Each pole of a drive's power terminal needs a conductor that takes current from a clamped wire down to the circuit board. Datum: the clamping screw's axis and the board's front face.

- Clamp: a steel cage, 10 mm long, surrounds the conductor and pulls the wire up against its underside. Inside it is 9.3 wide, with 1.3 corner radii, and when lowered it reaches from 3.6 to 16.4 mm over the board.
- Screw: M5, 3.8 N·m. Its tip bears on the conductor's upper face, 16 mm over the board.
- Wire: at least 10 mm of free height under the conductor.
- Board: 2 mm thick, with two plated 3.4 mm holes, 10 mm behind the axis and 3.3 to each side.
- Base: a plastic plate, 1.4 mm thick, lies on the board and grips the conductor's pins. Its tongue props the conductor's underside just behind the cage, 14 mm over the board, against the screwdriver's push.
- Poles stand 15 mm apart, with 5.5 mm of air between bare conductors.
- 47 A continuously; 200,000 a year.

Copper strip, stamped and bent once, does the whole job, and tin makes it solder well. The strip is 9 x 2 mm, and 8.5 wide in the cage, where it carries 47 / 17 = 2.8 A/mm². Nine wide leaves 6 mm to the next bar. Two thick leaves 10.4 mm for the wire; 2.5 would leave only 9.9.

The bar narrows there because the lowered cage hangs with its rounded corners on the bar's upper edges. At full width it would stop 0.3 mm higher and take that height from the wire.

Behind the cage it turns down with a 2 mm inner radius. A 4.2 mm slot splits the leg into two pins of 2.4 x 2, whose 3.1 mm diagonal enters the 3.4 holes. The pins carry 4.9 A/mm², but only over the last 2.4 mm above the board. They pass 2.5 mm beyond its back for the solder.

CAD program (build123d, mm):

```python
"""Terminal bar. Carries the current to two solder pins"""

import math
from build123d import *

FAR = 500
DRAFT = 1
PUNCH_R = 1
HALF = 90
SEAM = -77
TERMINAL_BACK = -13
FUNNEL_END = 7
CAGE_SIZE = (13.3, 10)
BAR_WIDE, BAR_THICK, BAR_TOP, BAR_LEG, BAR_PIN, BAR_TAIL = 9, 2, 16, -10, 2.4, -4.5
BAR_FORK = 2.4
BAR_TIP, BAR_TAPER_Y = 8.5, (-6.5, -5.5)    # where it lies in the cage


def about(middle, size):
    return middle - size / 2, middle + size / 2


def lean(depth, angle=DRAFT):
    return abs(depth) * math.tan(math.radians(angle))


class Outline(BaseSketchObject):
    """A polygon through corners (u, v) or (u, v, radius)."""

    def __init__(self, *corners, mode=Mode.ADD):
        places, runs = [Vector(corner[:2]) for corner in corners], []
        for k, (here, corner) in enumerate(zip(places, corners)):
            radius = corner[2] if len(corner) > 2 else 0
            back, on = (places[k - 1] - here).normalized(), (places[(k + 1) % len(places)] - here).normalized()
            half = math.radians(back.get_angle(on)) / 2
            reach, crown = radius / math.tan(half), radius / math.sin(half) - radius
            runs.append([here + back * reach, here + (back + on).normalized() * crown, here + on * reach] if radius else [here])
        with BuildLine() as edge:
            for run, following in zip(runs, runs[1:] + runs[:1]):
                if len(run) > 1:
                    ThreePointArc(*run)
                if run[-1] != following[0]:
                    Line(run[-1], following[0])
        super().__init__(Face(edge.wire()), mode=mode)


class Patch(Outline):
    """A rectangle over two spans, with a corner radius."""

    def __init__(self, u, v, r=0, mode=Mode.ADD):
        super().__init__((u[0], v[0], r), (u[1], v[0], r), (u[1], v[1], r), (u[0], v[1], r), mode=mode)


class Strip(Outline):
    """The section of bent sheet, from its middle line and its inner bend radius."""

    def __init__(self, line, thick, radius):
        flanks, places = {-1: [], 1: []}, [Vector(*p) for p in line]
        for k, here in enumerate(places):
            come = (here - places[k - 1] if k else places[1] - here).normalized()
            go = (places[k + 1] - here).normalized() if k + 1 < len(places) else come
            across, turn = Vector(-come.Y - go.Y, come.X + go.X) / (1 + come.dot(go)), come.cross(go).Z
            for side, flank in flanks.items():
                p = here + across * (side * thick / 2)
                flank.append((p.X, p.Y, 0 if abs(turn) < 1e-6 else radius if turn * side > 0 else radius + thick))
        super().__init__(*flanks[1], *flanks[-1][::-1])


def extrude_to(level, angle=0, mode=Mode.ADD):
    """Extrudes the last sketch up to that coordinate. A positive draft angle narrows it on the way; its flanks stay planes and cones."""
    builder, solids = BuildPart._get_context(), []
    for face, plane in zip(builder.pending_faces, builder.pending_face_planes):
        way = Vector([abs(n) * (level - start) for n, start in zip(plane.z_dir, plane.origin)])
        solid = extrude(face, way.length, way, mode=Mode.PRIVATE).solid()
        flanks = solid.faces().filter_by(plane, reverse=True)
        solids.append(solid.draft(flanks, Plane(plane.origin, z_dir=way), angle) if angle else solid)
    builder.pending_faces, builder.pending_face_planes = [], []
    add(solids, mode=mode)


def cut_to(level, angle=0):
    extrude_to(level, angle, Mode.SUBTRACT)


def flank(y):
    """Not used for this bar."""
    return HALF - lean(y - SEAM)


level = BAR_TOP - BAR_THICK / 2
with BuildPart() as bar:
    with BuildSketch(Plane.YZ):
        Strip([(CAGE_SIZE[1] / 2, level), (BAR_LEG, level), (BAR_LEG, BAR_TAIL)], BAR_THICK, BAR_THICK)
    extrude(amount=BAR_WIDE / 2, both=True)
    with BuildSketch(Plane.XZ):
        Patch(about(0, BAR_WIDE - 2 * BAR_PIN), (-FAR, BAR_FORK), PUNCH_R)
    cut_to(TERMINAL_BACK)
    with BuildSketch():
        Outline(*zip((BAR_WIDE / 2, BAR_TIP / 2), BAR_TAPER_Y), (BAR_TIP / 2, FUNNEL_END), (BAR_WIDE / 2, FUNNEL_END))
        mirror(about=Plane.YZ)
    cut_to(BAR_TOP)

result = bar.part
```
